Under the swinging table of a wafer grinder, a link pushes and pulls to move it. Design the pin by which the link drives the table. Depths are measured from the table's top.

- Table: cast iron, 30 mm thick, with a reamed 16 mm hole. The pin goes in from above.
- Link bearing: bore 12 mm, from 62 to 70 mm deep. Only its inner ring, 17.1 mm across, may be touched.
- A sensor with a 2 mm range looks at the pin's side, 46 mm deep. At the forward end of the stroke its face is 8.4 mm from the pin's axis.
- On top of the table there is room for a radius of 14 mm.
- The link's force is 433 N at mid-stroke, and reverses 56 times a minute.
- The pin must not work loose or drop.

Needed: 40 a year.

The link pulls 66 - 30 = 36 mm below the table. Where it leaves the table it is 15.6 mm thick: 433 x 36 / 373 = 42 MPa, modest for C45.

The shank is 16.03 mm, a press fit over the table's full 30 mm, so the reversing load cannot work it loose. A 20 mm head, 3 mm high, stops it at the right depth and keeps it from dropping through.

Below the shank the pin is 0.4 mm thinner than the hole. It slides through, and only the last 30 mm is pressed. This neck is also what the sensor sees, at a gap of 8.4 - 7.8 = 0.6 mm.

At 62 mm it steps down to a 12.01 mm seat for the bearing. The 15.6 mm shoulder touches only the inner ring. Both seats are turned in one chucking and then ground, so they run true to each other. The pin is blackened.

CAD program (CadQuery, mm):

```python
"""Swing pin. Pressed into the table from above; its tip enters the link's bearing."""

import cadquery as cq

WAY_Z = 920
WAY_H = 30
TABLE_T = 30
TABLE_Z = WAY_Z + WAY_H
TABLE_TOP = TABLE_Z + TABLE_T
LINK_Z = 910
SWING_PIN_D = 16
PIN_PRESS, PIN_SEAT_D = 0.03, 12.01  # the pin is ground; its bearing seat is k5
LINK_SEAT_T = 8


def turned(profile):
    """Revolves a closed profile of (diameter, z) about z."""
    return (
        cq.Workplane("XZ")
        .polyline([(d / 2, z) for d, z in profile])
        .close()
        .revolve(360, (0, 0, 0), (0, 1, 0))
    )


shoulder, shank, neck = LINK_Z + LINK_SEAT_T - TABLE_TOP, SWING_PIN_D + PIN_PRESS, SWING_PIN_D - 0.4
tip = shoulder - LINK_SEAT_T - 1
pin = turned([
    (0, 3), (19, 3), (20, 2.5), (20, 0),
    (shank, 0), (shank, -TABLE_T),
    (neck, -TABLE_T - 1), (neck, shoulder),
    (PIN_SEAT_D, shoulder), (PIN_SEAT_D, tip + 1), (11, tip), (0, tip),
])

result = pin
```
